A show figure breathes by swinging a curved sheet-steel paddle outward in each flank, 7.5° about a lengthwise hinge. This part turns a push rod's stroke into that swing and stiffens the 3 mm sheet. Taking the hinge axis as datum, the rod's 8 mm eye is fixed 224 mm inboard and 23.5 mm above. The paddle's inner face has a radius of 278 mm about a point 200 mm inboard and 150 mm below, and runs from 12° below that point's level to 42° above. Up to 28° the sheet is cut into windows where this part crosses it, with bars about 10 mm high between them. To swing the paddle out, the rod pulls the eye almost straight down with 170 N, or 830 N if the motor stalls in mid-stroke because this one paddle is blocked. The two flanks' arms cross side by side, and the key for either rod's screw must pass lengthwise over the other arm and over the hinge bars, whose tops lie 10 mm above the axis. Sixty a year.

Lever and stiffener can be one flat piece, because rod, hinge and the paddle's curve all work in the same upright plane. It is laser-cut from 6 mm S235 and tapped M8 for the rod's screw.

The outer edge follows the 278 mm curve down almost the whole paddle, so it welds on as a rib: to each bar between the windows, and along 53 mm of whole sheet above them. The rib's depth falls from 22 mm at the top to 8 mm at the bottom, as the bending from the foam's pressure dies out toward the free edge.

Inboard the arm tapers too. Level with the hinge it is 38 mm deep: 830 N × 224 mm / 1,444 mm³ = 129 MPa. Near the eye about 21 mm is enough. The inner corner between arm and rib has a 15 mm radius, since the load turns there.

CAD program (FreeCAD, mm):

```python
"""Paddle arm. Runs down the paddle's inside as its rib. Its end turns up, so that a driver passes over the other arm and the hinge bars."""

import math
import FreeCAD as App
import Part
from FreeCAD import Vector

ROD, ARM_PLATE = 6, 6
RAIL_TOP = 830
UPRIGHT_YS = (-10, 250)
HOOP_Z = RAIL_TOP
HOOPS = [(-255, 245), (-170, 262), (-90, 272), (UPRIGHT_YS[0], 272), (UPRIGHT_YS[1], 272), (400, 228), (520, 168)]  # y, radius
PADDLE_X = 200
PADDLE_Z = 980
PADDLE_SHEET = 3
PADDLE_ANGLES = (-12, 42)
ARM_RIB = [(PADDLE_ANGLES[0] + 1, 8), (10, 14), (32, 22)]  # angle on the paddle, depth
PADDLE_R = HOOPS[3][1] + 1.5 * ROD - PADDLE_SHEET
BREATH_SIZE = 8
FILLET = 15


def polar(radius, angle):
    return Vector(radius * math.cos(math.radians(angle)), radius * math.sin(math.radians(angle)), 0)


def line(start, end):
    return Part.LineSegment(start, end).toShape()


def arc(start, middle, end):
    return Part.Arc(start, middle, end).toShape()


def rounded(before, corner, after, radius):
    """The start, middle and end of the arc that rounds a corner between two lines."""
    back, on = (before - corner).normalize(), (after - corner).normalize()
    half = back.getAngle(on) / 2
    inward = (back + on).normalize()
    reach = radius / math.tan(half)
    return corner + back * reach, corner + inward * (radius / math.sin(half) - radius), corner + on * reach


PADDLE_ARM, PADDLE_RISE = 225, 6
PADDLE_TIP = polar(PADDLE_ARM, 180 - PADDLE_RISE)
PADDLE_CENTRE = Vector(-PADDLE_X, HOOP_Z - PADDLE_Z, 0)
RIB_EDGE = [PADDLE_CENTRE + polar(PADDLE_R, PADDLE_ANGLES[1] - back) for back in (13, 8, 3)]

end = [PADDLE_TIP + polar(12, angle) for angle in (45, 135, 225)]
toe = PADDLE_CENTRE + polar(PADDLE_R, ARM_RIB[0][0])
inside = [PADDLE_CENTRE + polar(PADDLE_R - depth, angle) for angle, depth in ARM_RIB]

upper = rounded(RIB_EDGE[2], Vector(PADDLE_TIP.x + 32, 8, 0), end[0], FILLET)
lower = rounded(end[2], Vector(PADDLE_TIP.x + 20, -13, 0), inside[2], FILLET)

# The fillet between the arm's straight lower edge and the rib's inside arc
rib = Part.Circle(inside[2], inside[1], inside[0])
along = (inside[2] - lower[2]).normalize()
down = Vector(along.y, -along.x, 0)
offset = inside[2] + down * FILLET
to_rib = rib.Center - offset
centre = offset + along * (to_rib.dot(along) + math.sqrt((rib.Radius - FILLET) ** 2 - to_rib.dot(down) ** 2))
on_line = centre - down * FILLET
on_rib = rib.Center + (centre - rib.Center).normalize() * rib.Radius
between = centre + (inside[2] - centre).normalize() * FILLET

outline = Part.Wire([
    arc(toe, RIB_EDGE[0], RIB_EDGE[2]),
    line(RIB_EDGE[2], upper[0]),
    arc(*upper),
    line(upper[2], end[0]),
    arc(*end),
    line(end[2], lower[0]),
    arc(*lower),
    line(lower[2], on_line),
    arc(on_line, between, on_rib),
    arc(on_rib, inside[1], inside[0]),
    line(inside[0], toe),
])
arm = Part.Face(outline).extrude(Vector(0, 0, ARM_PLATE))
arm = arm.cut(Part.makeCylinder(BREATH_SIZE / 2, ARM_PLATE, PADDLE_TIP))

result = arm
Part.show(result)
```
